The heel of a prosthetic foot is a flat carbon leaf, 6 mm thick, that would bend too far under a heavy wearer. This part supports it against the leaf above. Datum: front end of the lower leaf's flat; u toward the heel, h up from its top face; mm.

- Lower leaf: flat to u 102, 46 wide, narrowing to 38 at the heel. In front of the flat it bends to lie against the upper leaf, and is screwed to it; the two part at u -16.
- Upper leaf's underside: straight from h 7.1 at u 14.3 to h 13.7 at u 35.3, then an arc of radius 72 about u 13.6, h 82.4, upward to the rear. It is 34 wide in the arc.
- Heel load: 1,226 N upward at u 99 at each step; 2,490 N once in proof.
- It must give at heel strike and spring back.
- Closed in a foam shell; -10 to 50 °C.
- 300 a year.

It has to give and spring back at every step, so it is natural rubber, moulded to the shape of the gap and bonded to the lower leaf.

The wedge runs from u 14 to u 67. At its front it is 7 mm high, at its rear 34 mm. Without it the leaf would stand free for 115 mm, from where it leaves the upper leaf to the load, and take 1,226 × 0.115 = 141 N m. Ending the wedge at u 67 leaves 32 mm free behind it. The thick rear end is also the softest, so the support comes on gradually rather than as a hard edge.

The top follows the upper leaf, straight and then curved at 72 mm radius, so it bears over its whole length. It is 34 mm wide, as the upper leaf is in its arc, and stays inside the lower one. One constant section makes the mould simple.

The model, in FreeCAD:

```python
"""Heel wedge, drawn where it sits in the foot: x across, y forward, z up from the ground.

The brief's datum lies at y 67.4, z 20.8; u runs rearward and 5.5 degrees downward."""

import FreeCAD as App
import Part
from FreeCAD import Vector
from math import cos, radians, sin

BLOCK_TOP_Z = 148
BLOCK_L = 46.5
BLOCK_BACK = -10
LEAF_TOP = 143.5
LEAF_GAP = 1
UPPER_T = 7
UPPER_R = 56
MAIN_T = 8
MAIN_BEND = 78
SOLE_T = 6
SOLE_FRONT = 90
SOLE_LAP = 36
SOLE_R = 48
SOLE_BEND = 17.5
WEDGE_HALF = 17
WEDGE_ARC = 30
WEDGE_RUN = 22


def polar(centre, radius, angle):
    return centre + Vector(0, radius * cos(radians(angle)), radius * sin(radians(angle)))


def leaf_planes(start, first, bend, radius):
    """A leaf lies on two planes, with one bend between them. The second has its origin where the bend ends; both run along their y."""
    # each plane is its origin, y direction and normal
    origin, y_dir, z_dir = start
    c, s = cos(radians(bend)), sin(radians(bend))
    hinge = origin + y_dir * first + z_dir * radius
    normal = z_dir * c - y_dir * s
    return hinge, (hinge - normal * radius, y_dir * c + z_dir * s, normal)


LEAF_DROP = LEAF_TOP - BLOCK_TOP_Z + BLOCK_L
MAIN_Y, MAIN_R = BLOCK_BACK - UPPER_T - LEAF_GAP - MAIN_T, UPPER_R + UPPER_T + LEAF_GAP
MAIN_START = (Vector(0, MAIN_Y, LEAF_TOP), Vector(0, 0, -1), Vector(0, 1, 0))
MAIN_HINGE, MAIN_PLANE = leaf_planes(MAIN_START, LEAF_DROP, MAIN_BEND, MAIN_R + MAIN_T)
main_origin, main_y, main_z = MAIN_PLANE
SOLE_START = (main_origin + main_y * SOLE_FRONT, main_y * -1, main_z * -1)
SOLE_PLANE = leaf_planes(SOLE_START, SOLE_LAP, SOLE_BEND, SOLE_R + SOLE_T)[1]


def on_sole(q):
    """The foot of the perpendicular from q to the sole."""
    origin, y_dir, _ = SOLE_PLANE
    return origin + y_dir * (q - origin).dot(y_dir)


centre, outer = MAIN_HINGE, MAIN_R + MAIN_T
back = polar(centre, outer, 180 + MAIN_BEND - WEDGE_ARC)
middle = polar(centre, outer, 180 + MAIN_BEND - WEDGE_ARC / 2)
front = main_origin + main_y * WEDGE_RUN

lines = Part.makePolygon([back, on_sole(back), on_sole(front), front, main_origin])
arc = Part.Arc(main_origin, middle, back).toShape()
profile = Part.Face(Part.Wire(lines.Edges + [arc]))
profile.translate(Vector(-WEDGE_HALF, 0, 0))

result = profile.extrude(Vector(2 * WEDGE_HALF, 0, 0))
Part.show(result)
```
